On top of a palletizing cell's cabinet, one plate lies between the robot arm's foot and the steel column below, covers the 284 mm square opening in the roof around the column's head, and carries the gripper's valves. From the arm's axis, foot and column share eight M12 bolts on a 228 mm circle, the first at 22.5°, and 8 mm dowels at (0, ±114); a cable plug of 20 × 38 mm section passes the middle; a valve block has M4 screws at (−254, −42) and (−162, −42), and its cover at x −258 and −158, y −143 and 59; a conduit elbow with an M24 × 1.5 thread 11 mm long stands at (178, 52), and three 8 mm air tubes and a cord go down at (−208, −106). The roof is 350 mm wide and starts at x = −322, the arm tilts the joint with up to 1,147 N m, and 200 plates a year are needed.

The arm's load goes straight through this plate, so under the foot it is mainly squeezed. What it needs is even thickness and good threads. Rolled 6061-T6 gives both at about 5 kg, where steel would weigh 15.

It is 545 × 300 × 12 mm. The length covers the roof opening and the valves, and stays inside the roof's edges. The 12 mm takes the elbow's whole 11 mm thread, so no lock nut is needed underneath.

The M12 holes are plain clearance holes. The dowel holes are 8.2 mm, so the dowels locate the foot on the column and not on this plate. A 60 mm hole passes the plug with its cable, and a 36 mm hole the air tubes.

The outline is milled with 8 mm corners. The upper edges get a 0.5 mm chamfer in the same setting, because hands reach them.

The model, in CadQuery:

```python
"""Arm plate."""

import cadquery as cq

FOOT_PCD = 228
EDGE_BREAK = 0.3
PLATE_CHAMFER = 0.5
ARM_PLATE_X, ARM_PLATE_W, ARM_PLATE_T, OUTLET = (-295, 250), 300, 12, (178, 52)
VALVE_BOX = (146, 180, 62)
VALVE_BOX_AT = (-208, -42)
CLEARANCE = {3: 3.4, 4: 4.5, 5: 5.5, 6: 6.6, 8: 9, 10: 11, 12: 13.5, 16: 17.5}

FOOT_DOWELS = [(0, FOOT_PCD / 2), (0, -FOOT_PCD / 2)]
HARNESS_WAY = 60

valve_cover_holes = [(x, y) for x in (-50, 50) for y in (-VALVE_BOX[1] / 2 - 11, VALVE_BOX[1] / 2 + 11)]
valve_block_holes = [(-46, 0), (46, 0)]

VALVE_WAY = (VALVE_BOX_AT[0], VALVE_BOX_AT[1] - 64)

# The upper edges of a plate; the lower ones are only broken.
plate = (
    cq.Workplane("XY", origin=(ARM_PLATE_X[0], 0, 0))
    .box(ARM_PLATE_X[1] - ARM_PLATE_X[0], ARM_PLATE_W, ARM_PLATE_T, centered=(False, True, False))
    .edges("|Z").fillet(8)
    .faces(">Z").edges().chamfer(PLATE_CHAMFER)
    .faces("<Z").edges().chamfer(EDGE_BREAK)
)

result = (
    plate.faces(">Z").workplane(origin=(0, 0, 0))
    .polarArray(FOOT_PCD / 2, 22.5, 360, 8).hole(CLEARANCE[12])
    .pushPoints(FOOT_DOWELS).hole(8.2)
    .pushPoints([OUTLET]).hole(24)
    .pushPoints([VALVE_WAY]).hole(36)
    .pushPoints([(0, 0)]).hole(HARNESS_WAY)
    .pushPoints([(VALVE_BOX_AT[0] + x, VALVE_BOX_AT[1] + y) for x, y in valve_cover_holes + valve_block_holes])
    .hole(4)
)
```
